The bridge beam of a small engraver is 20 mm square and has just one M5 screw in the centre of each end, so it could turn about that screw. A support is needed at each end that carries the beam and stops it turning under 8 N of weight and 0.04 N·m of twist. It fixes to the inner face of a 3 mm upright plate with 5.5 mm holes 15 mm to each side of the beam's centre, through which M5 screws, 8 mm long, come from outside. A belt runs along the beam's top, and its clamp screw, with a 7.6 mm head, stands 7.5 mm from the plate; it must stay reachable from above. The carriage comes within 16 mm of the plate. With two in each machine, the need is 40,000 a year.

To stop the turning, the support has to bear on a flat face of the beam, away from its centre. I use a U that is open at the top: the beam's underside lies on a 7 mm web, and two arms stand beside it with 0.25 mm of play each. The open top leaves the belt and its clamp screw free.

The screws are 8 mm long and pass 3 mm of plate, which leaves 5 mm. So the saddle is 5 mm thick and tapped right through, a full diameter of thread. That also keeps it well short of the carriage's 16 mm.

6061-T6 holds those threads better than a soft sheet alloy. The shape is blanked from strip, and the two holes are drilled and tapped in a jig, 30 mm apart. The arms are 10.75 mm wide, which leaves 2.25 mm of metal between thread and beam. Anodising finishes it.

The model, in build123d:

```python
"""Saddle. Cradles the end of the X beam, which has only one screw, and keeps it from turning."""

from build123d import *

RAIL = 20
SADDLE_T, SADDLE_SCREW, SADDLE_PLAY = 5, 15, 0.25
SADDLE_HALF = [(21, -17, 3), (21, 11, 3), (RAIL / 2 + SADDLE_PLAY, 11, 1), (RAIL / 2 + SADDLE_PLAY, -RAIL / 2, 0.8)]


def rounded(corners):
    """A polygon of corners (x, y, radius)."""
    with BuildSketch() as sketch:
        with BuildLine():
            Polyline([corner[:2] for corner in corners], close=True)
        make_face()
        for x, y, radius in corners:
            if radius:
                fillet(sketch.vertices().sort_by_distance((x, y, 0))[0], radius)
    face = sketch.sketch.face()
    return face if face.normal_at().Z > 0 else -face


def both_sides(half):
    return half + [(-x, y, r) for x, y, r in reversed(half)]


with BuildPart() as part:
    extrude(rounded(both_sides(SADDLE_HALF)), SADDLE_T)
    with GridLocations(2 * SADDLE_SCREW, 0, 2, 1):
        Hole(5 / 2)  # M5

result = part.part
```
